Needed: the small anvil on which an eyelet stands in a hand press while its barrel is rolled over.

- Eyelet: domed flange 7.5 mm across, bore 4 mm. It stands on the flange, barrel up, and must centre itself.
- Upper die: a 3.8 mm pilot passes through the eyelet and 3 mm below this die's face when the press closes.
- Holder: brass, with a 9 mm bore, 5.5 mm deep, and a 5 mm hole through its floor. The die's face must stand 6 mm above that floor.
- Load: up to 8 kN, straight down.
- Slugs and scraps must drop through.
- Thousands of strokes a month without marking the flange.
- 2,000 a year.

The face must keep its shape under a hard, repeated load, so the die is O1 tool steel, hardened to 58 HRC and ground.

A ring-shaped cup, 0.4 mm deep and 7.6 mm across its outer edge, takes the domed flange and centres it. The cup is part of a 1 mm radius, so it backs the dome on a curve and not on an edge. A 4 mm hole runs right through. It gives the pilot 0.1 mm of room all round and lets scraps fall.

The body is 8.96 mm across, which leaves 0.04 mm in the holder's bore for retaining compound. It is 6 mm long and rests on the bore's floor, so the bond carries none of the pressing force. A 0.3 mm chamfer at the bottom clears the corner of the bore.

CAD program (OpenSCAD, mm):

```openscad
// Lower die.

$fn = 96;

EYELET_BORE = 4;
LOWER_D = 9;
CUP_R = 1;
CUP_DEPTH = 0.4;
LOWER_L = 6;
LOWER_PLAY = 0.04;
LOWER_BREAK = 0.3;

eps = 0.01;

module die() {
    r = (LOWER_D - LOWER_PLAY) / 2;
    rotate_extrude()
        polygon([
            [0, -LOWER_L],
            [r - LOWER_BREAK, -LOWER_L],
            [r, -LOWER_L + LOWER_BREAK],
            [r, 0],
            [0, 0]
        ]);
}

// a ring cup centres the eyelet's flange; the raised centre has an eye for the pilot
module cup() {
    rotate_extrude()
        translate([EYELET_BORE / 2 + CUP_R, CUP_R - CUP_DEPTH])
            circle(r = CUP_R);
}

difference() {
    die();
    translate([0, 0, -LOWER_L - eps])
        cylinder(d = EYELET_BORE, h = LOWER_L + 2 * eps);
    cup();
}
```
